Each steel leg of a split current transformer carries a coil of 2,500 turns of 0.315 mm enamelled wire, and this part holds and insulates it. The leg is 16 x 12 mm and rises from a yoke, with a 2 mm radius at its inner foot; heights are from the yoke's top. The leg's ground tip, at 144.9 mm, meets a separate steel bar, so the part must stay below it while shielding the leg as high as possible. The case leaves a space 29.5 x 25.2 mm round the leg, up to a ceiling at 135.6 mm with an opening of 20.6 x 16.6 mm. Insulating tape must run 8 mm past the wire at both ends, and both wire ends leave downward at the front. We need 40,000 a year, flame rated V-0.

A long, thin tube under winding pressure calls for a stiff plastic, so it is moulded in glass-filled PBT. The mould halves meet in the middle of the bore, and two slides form the winding room.

- **Bore:** 16.5 x 12.5 mm at its waist, 0.25 mm clear of the leg a side. It widens at 0.5 degrees toward both ends for release, and epoxy fills that space. A 45 degree mouth clears the leg's foot radius.
- **Winding room:** 115 mm long and 3 mm deep. Wire about 0.35 mm over its enamel needs eight layers, or 2.8 mm.
- **Ends:** cheeks level with the wire stop the winding. The tape runs on over them to the 28 x 24 mm flanges, 8 mm past the wire.
- **Collar:** above the top flange the 20 x 16 mm tube passes the ceiling and stops 1 mm below the pole face, so steel meets first.
- **Slot:** a 3 mm slot in the lower flange and cheek lets both wire ends out.

The model, in CadQuery:

```python
"""Bobbin. Centred on its leg in a jig, while epoxy fills both ends of the drafted bore."""

from math import radians, tan
import cadquery as cq

WALL = 2.4
EDGE_R = 0.4
LEG_TOP = 171.5
DRAFT = 1
FINE_DRAFT = 0.5
FIT = 0.3
BORE_FIT = 0.25
HEADROOM = 1
CORE_W = 16
CORE_T = 12
YOKE_Z = 17.5
TIP_Z = 178.4
YOKE_TOP = YOKE_Z + CORE_W
TUBE_W, TUBE_T, TUBE_R, TIP_PROUD, MOUTH = 20, 16, 1.5, 1, 1.6
FLANGE_W, FLANGE_T, FLANGE_R, FLANGE = 28, 24, 2, 1.8
BUILD = 3
CHEEK, COIL_MARGIN = 1.4, 8  # the tape runs on past the wire; with the path through the joint in the case's wall, over the 14.3 mm of 600 V CAT IV reinforced
TAIL_SLOT = 3
WRAP_L = LEG_TOP - WALL - HEADROOM - YOKE_TOP - 2 * FLANGE
COIL_Z, COIL_L = FLANGE + COIL_MARGIN, WRAP_L - 2 * COIL_MARGIN
SPLAY = FLANGE_T / 2 * tan(radians(DRAFT))
BOBBIN_L = TIP_Z - TIP_PROUD - YOKE_TOP


def flat(length, width, radius, thickness):
    return cq.Workplane("XY").rect(length, width).extrude(thickness).edges("|Z").fillet(radius)


lean, collar = TUBE_T / 2 * tan(radians(DRAFT)), WRAP_L + 2 * FLANGE
bore = (CORE_W + 2 * BORE_FIT, CORE_T + 2 * BORE_FIT)

# Two flanges, and two cheeks that end the winding and carry the tape
flange = flat(FLANGE_W, FLANGE_T, FLANGE_R, FLANGE)
bobbin = (
    flat(TUBE_W + 2 * BUILD, TUBE_T + 2 * BUILD, TUBE_R + BUILD, FLANGE + WRAP_L)
    .union(flange)
    .union(flange.translate((0, 0, FLANGE + WRAP_L)))
)
for z, length in ((FLANGE, COIL_MARGIN - CHEEK), (COIL_Z, COIL_L), (COIL_Z + COIL_L + CHEEK, COIL_MARGIN - CHEEK)):
    groove = (
        cq.Workplane("YZ")
        .polyline([
            (0, z),
            (FLANGE_T / 2, z - SPLAY),
            (FLANGE_T / 2, z + length + SPLAY),
            (0, z + length),
            (-FLANGE_T / 2, z + length + SPLAY),
            (-FLANGE_T / 2, z - SPLAY),
        ])
        .close()
        .extrude(FLANGE_W, both=True)
    )
    bobbin = bobbin.cut(groove)

tube = (
    cq.Workplane("XY")
    .polyline([
        (TUBE_W / 2, 0),
        (TUBE_W / 2 - lean, TUBE_T / 2),
        (-TUBE_W / 2 + lean, TUBE_T / 2),
        (-TUBE_W / 2, 0),
        (-TUBE_W / 2 + lean, -TUBE_T / 2),
        (TUBE_W / 2 - lean, -TUBE_T / 2),
    ])
    .close()
    .extrude(collar)
    .edges("|Z and (>Y or <Y)")
    .fillet(TUBE_R)
)

# the collar passes the case's ceiling, and ends just below the pole face
tip = (
    cq.Workplane("XY", origin=(0, 0, collar))
    .placeSketch(cq.Sketch().rect(TUBE_W, TUBE_T).vertices().fillet(TUBE_R))
    .extrude(BOBBIN_L - collar, taper=FINE_DRAFT)
    .faces(">Z")
    .edges()
    .chamfer(EDGE_R)
)
bobbin = tube.union(bobbin).union(tip)

flare = BOBBIN_L * tan(radians(FINE_DRAFT))
bore_end = [size + flare for size in bore]
bobbin = bobbin.cut(
    cq.Workplane("XY")
    .rect(*bore_end)
    .workplane(offset=BOBBIN_L / 2)
    .rect(*bore)
    .workplane(offset=BOBBIN_L / 2)
    .rect(*bore_end)
    .loft(ruled=True)
)

# the mouth clears the core's inside radius
bobbin = bobbin.cut(
    cq.Workplane("XY")
    .rect(*[size + 2 * MOUTH for size in bore])
    .workplane(offset=MOUTH)
    .rect(*bore)
    .loft(ruled=True)
)

# both tails leave by this slot
slot_flare = 2 * FLANGE_T * tan(radians(DRAFT))
bobbin = bobbin.cut(
    cq.Workplane("XZ", origin=(0, -TUBE_T / 2 - FIT, 0))
    .rect(TAIL_SLOT, 2 * COIL_Z)
    .workplane(offset=FLANGE_T)
    .rect(TAIL_SLOT + slot_flare, 2 * COIL_Z + slot_flare)
    .loft(ruled=True)
)

result = bobbin
```
